I need the upright tube of a child's handlebar stem. It slides in a steerer bored to 22.225 mm and is locked there at any height by a wedge below it.

The wedge is 22 mm across with a 45° sloping face, and 16 mm long on its axis below the middle of that face. An M8 x 160 bolt pulls it up. The bolt's head sits in a cap on the tube's top, 5 mm below the top edge; the cap's spigot is 18.7 mm across and 11 mm long. A 20 mm steel tube joins the front, its centre 22 mm below the top, and carries the bar.

A parent must see when the stem is out too far: at least 55 mm has to stay in the steerer. The headset's locknut stands 4.5 mm above the steerer's end and hides the tube there. Worst load is a child's 250 N on one grip, 194 mm off centre, with 1.5 in hand against yield. 30,000 a year, outdoors.

Stock tube of 22 x 1.5 mm does nearly all of this. It slides in the steerer with 0.225 mm of play, its 19 mm bore takes the cap's spigot, and in S235 it welds to the bar's support.

The lower end is sawn at 45° to match the wedge. When the bolt pulls, tube and wedge slide apart on that slope and jam against opposite walls of the steerer. The length is 150 mm from the top to the middle of the slope; the bolt then reaches 15 mm into the 16 mm wedge.

A turned ring 60 mm above the lowest tip marks the least insertion. When it comes level with the locknut's top, 60 - 4.5 = 55.5 mm is still in the steerer, a little more than the 55 mm asked. It is only 0.2 mm deep, because at full height it lies just above where the tube leaves the steerer. There 250 N x 194 mm = 48.5 N·m, over 397 mm³, gives 122 MPa, a margin of 1.9. The tube is painted black after welding.

The model, in FreeCAD:

```python
"""Quill, its front toward -Y; heights count from the middle of the sloping end, 150 mm below the top."""

import math
import FreeCAD as App
import Part
from FreeCAD import Vector

QUILL_D = 22
QUILL_WALL = 1.5
QUILL_L = 150
QUILL_SLANT = 45
QUILL_MARK = 60
MARK_R = 1.5
MARK_DEPTH = 0.2
QUILL_MARK_Z = QUILL_MARK - QUILL_D / 2 * math.tan(math.radians(QUILL_SLANT))


def straight_tube(d, wall, length):
    outer = Part.makeCylinder(d / 2, length)
    return outer.cut(Part.makeCylinder(d / 2 - wall, length))


def marked(tube, d, z):
    ring = Part.makeTorus(d / 2 - MARK_DEPTH + MARK_R, MARK_R, Vector(0, 0, z))
    return tube.cut(ring)


REACH = 2 * QUILL_D
RISE = REACH * math.tan(math.radians(QUILL_SLANT))

profile = Part.makePolygon([
    Vector(-QUILL_D, -REACH, -RISE),
    Vector(-QUILL_D, REACH, -RISE),
    Vector(-QUILL_D, REACH, RISE),
    Vector(-QUILL_D, -REACH, -RISE),
])
slant = Part.Face(profile).extrude(Vector(2 * QUILL_D, 0, 0))

quill = (
    straight_tube(QUILL_D, QUILL_WALL, QUILL_L + QUILL_D)
    .translated(Vector(0, 0, -QUILL_D))
    .cut(slant)
)

result = marked(quill, QUILL_D, QUILL_MARK_Z)
Part.show(result)
```
